The front of a drum stands on this piece, which moves in and out of a trolley's frame to suit the drum's diameter. It runs in a guide with a 19 mm square opening, 235 mm deep from its mouth to a closed end, and carries a steel foot, fixed for good to its front end, whose rear face must travel from 47 to 215 mm ahead of the mouth, with at least 60 mm still held inside; an M8 screw entering from the right as seen from the front, 15 mm behind the mouth, clamps it and should also limit the travel. Allow 300 N downward at the foot with the foot off the floor, and plan for 3,000 a year in damp workshops.

At full reach the load bends the bar by 300 × 215 = 64.5 N m at the guide's mouth. Solid 18 mm square S235 bar, even with a groove in its side, has 937 mm³ there, so the stress is 69 MPa. The size leaves 0.5 mm of play on each side, and the square section keeps the foot upright.

The length is 280 mm. At full reach 65 mm stays inside, and fully in, the end stops 2 mm short of the guide's closed end.

A groove 10 mm wide, 3 mm deep and 176 mm long is milled in the right side, starting 58 mm from the front. The 8 mm screw's tip runs in it, so its ends stop the bar after 168 mm. Backing the screw out about three turns frees the bar for cleaning. The ends are sawn square, ready for the foot's weld. It is zinc plated after welding.

The model, in FreeCAD:

```python
"""Slide. The origin is the middle of its front end, where the foot is welded; +Z runs to the rear, +X up and +Y to the right as seen from the front."""

import FreeCAD as App
import Part
from FreeCAD import Vector

THREAD = 8
CLAMP_AT = 15
SLIDE, SLIDE_R, SLIDE_OUT = 18, 1, 65
SLIDE_L, SLIDE_RANGE = 280, [-18, 150]  # 65 of it stay in the guide
TRACK_W, TRACK_DEPTH = 10, 3  # the clamp screw's tip runs in this groove and stops the slide; three turns free it
TRACK_L = SLIDE_RANGE[1] - SLIDE_RANGE[0] + THREAD
TRACK_AT = SLIDE_OUT + CLAMP_AT + sum(SLIDE_RANGE) / 2

r = TRACK_W / 2
y = SLIDE / 2
z1 = TRACK_AT - TRACK_L / 2 + r
z2 = TRACK_AT + TRACK_L / 2 - r
outline = Part.Wire([
    Part.LineSegment(Vector(r, y, z1), Vector(r, y, z2)).toShape(),
    Part.Arc(Vector(r, y, z2), Vector(0, y, z2 + r), Vector(-r, y, z2)).toShape(),
    Part.LineSegment(Vector(-r, y, z2), Vector(-r, y, z1)).toShape(),
    Part.Arc(Vector(-r, y, z1), Vector(0, y, z1 - r), Vector(r, y, z1)).toShape(),
])
track = Part.Face(outline).extrude(Vector(0, -TRACK_DEPTH, 0))

slide = Part.makeBox(SLIDE, SLIDE, SLIDE_L, Vector(-SLIDE / 2, -SLIDE / 2, 0))
long_edges = [e for e in slide.Edges if e.Length > SLIDE + 1]
slide = slide.makeFillet(SLIDE_R, long_edges).cut(track)

result = slide
Part.show(result)
```
